- Stops an outward-opening dog house door as it shuts, so that its hinges aren't bent backward.
- Measured from the doorway's edge on the bolt side, and from the front face of the door surround.
- The shut door's edge is 3 mm in from the doorway's edge, and its back is 30 mm behind the face. The door is 360 mm high.
- A raised strip on the door's back begins 13 mm in from the doorway's edge. The stop may not touch it.
- The stop can be fixed to the edge of a post, flush with the doorway's edge, from 30 to 40 mm behind the face.
- The doorway is 326 mm wide, and the dog needs 280.
- The door is closed by hand, sometimes hard. 3,000 a year.

The door's back offers only 10 mm of flat frame, between its edge and the raised strip. An 11 mm projection crosses the 3 mm gap, bears on 8 mm of frame and stays 2 mm clear of the strip. The doorway keeps 315 mm.

The other side is 10 mm, the same as the post's edge, so the stop lies flush with it front and back.

It runs the full 360 mm of the door. A slam is then spread along the whole stile, where a short block would dent it at one place. The piece is a plain cedar strip, planed and sawn square, with no holes.

CAD program (CadQuery, mm):

```python
"""Door stop. It stands along x. The doorway's edge is at z = -11, and the front face of the surround at y = 35."""

import cadquery as cq

BOARD = 10
BATTEN = 18
FRAME_D = 30
PROUD = 12
DOOR_POST_LAP = BOARD + BATTEN + PROUD - FRAME_D
STOP_W = 11  # the stop behind the door
DOOR_H = 360

# A length of planed stock along x, centred.
result = cq.Workplane("XY").box(
    DOOR_H, DOOR_POST_LAP, STOP_W, centered=(True, True, False)
).translate((0, 0, -STOP_W))
```
